Driven by a servo's motor pinion (10 teeth, module 0.3, 20°, profile shift 0.4, 9.0 mm away), this wheel turns at about 5,000 rpm, reverses constantly and passes on 44 mN m at stall. It is fixed to a steel pinion of 12 teeth, module 0.3 and shift 0.5, whose tips are turned down to 3.9 mm from its lower end up to a shoulder. Measured from the housing floor, that shoulder lies at 1.21 mm and the next wheel passes at 1.55 mm; both gears have 0.2 mm of end play, in which this one can rise by 0.15 mm and the next sink by 0.1 mm. The wheel enters sideways through a channel 15.8 mm wide.

Constant reversing at speed asks for low inertia, and the load is light: 44 / 7.5 = 6 N at the teeth. On a 0.91 mm face that is about 6 / (0.91 × 0.3 × 0.3) = 73 MPa at the root, well within titanium grade 2, at little more than half the weight of steel.

The centre distance gives 50 teeth. They are shifted in by 0.4 to match the pinion, and the 15.3 mm outside passes the channel. A flat disc can be stamped from strip; it is then broached and hobbed.

The hole is toothed to fit the steel pinion, 0.03 mm tight on its tips and clear of its roots, so the teeth carry the torque. Pressed up to the shoulder, the wheel runs 0.3 mm above the floor and 0.34 mm below its neighbour. With this gear at the top of its end play and the next at the bottom, 0.34 − 0.15 − 0.1 = 0.09 mm is left.

CAD program (FreeCAD, mm):

```python
"""Wheel 1; z = 0 is its underside, 0.3 mm above the housing floor."""

import math
import FreeCAD as App
import Part
from FreeCAD import Vector


class Gear:
    def __init__(self, module, teeth, shift, outside, thinning):
        self.module = module
        self.teeth = teeth
        self.shift = shift
        self.outside = outside
        self.thinning = thinning


PRESSURE_ANGLE = 20
FAST_THINNING = 0.03
WHEEL_1 = Gear(0.3, 50, -0.4, 15.3, FAST_THINNING)
PINION_1 = Gear(0.3, 12, 0.5, 4.4, FAST_THINNING)


def root_d(gear):
    return gear.module * (gear.teeth - 2.5 + 2 * gear.shift)


STUB_PRESS = 0.03
WHEEL_1_T = 0.91
STUB_1_D = 3.9


def flank(gear, radius):
    """Half the angle, in radians, that a tooth spans at a radius."""
    involute = lambda a: math.tan(a) - a
    pressure, pitch_r = math.radians(PRESSURE_ANGLE), gear.module * gear.teeth / 2
    thick = gear.module * (math.pi / 2 + 2 * gear.shift * math.tan(pressure)) - gear.thinning
    return thick / 2 / pitch_r + involute(pressure) - involute(math.acos(min(pitch_r * math.cos(pressure) / radius, 1)))


def teeth(gear, outside=None, inside=None):
    """The outline of a gear with round roots, a tooth on +X; the involute starts at the foot."""
    pressure, pitch_r, pitch = math.radians(PRESSURE_ANGLE), gear.module * gear.teeth / 2, 2 * math.pi / gear.teeth
    tip, root = (outside or gear.outside) / 2, (inside or root_d(gear)) / 2
    roll = pitch_r * math.sin(pressure) - gear.module * (1 - gear.shift) / math.sin(pressure)
    foot = math.hypot(pitch_r * math.cos(pressure), max(roll, 0))
    polar = lambda r, a: Vector(r * math.cos(a), r * math.sin(a), 0)
    side = lambda k, hand: [polar(r, k * pitch + hand * flank(gear, r)) for r in (foot, (2 * foot + tip) / 3, tip)]
    edges = []
    for k in range(gear.teeth):
        rising, falling = side(k, -1), side(k, 1)
        arcs = (rising, (rising[-1], polar(tip, k * pitch), falling[-1]), falling[::-1], (falling[0], polar(root, (k + 0.5) * pitch), side(k + 1, -1)[0]))
        edges += [Part.Arc(*arc).toShape() for arc in arcs]
    return Part.Face(Part.Wire(edges))


def socket(pinion, stub_d, press=STUB_PRESS):
    """The toothed hole of a wheel: tight on the tips of the stub, clear of its roots."""
    full = Gear(pinion.module, pinion.teeth, pinion.shift, pinion.outside, 0)
    return teeth(full, stub_d - press, socket_pilot(pinion))


def socket_pilot(pinion):
    return math.ceil(root_d(pinion) * 10 + 1) / 10


gear = WHEEL_1
thickness = WHEEL_1_T
hole = socket(PINION_1, STUB_1_D)

wheel = teeth(gear).extrude(Vector(0, 0, thickness))
wheel = wheel.cut(hole.extrude(Vector(0, 0, thickness)))

result = wheel
Part.show(result)
```
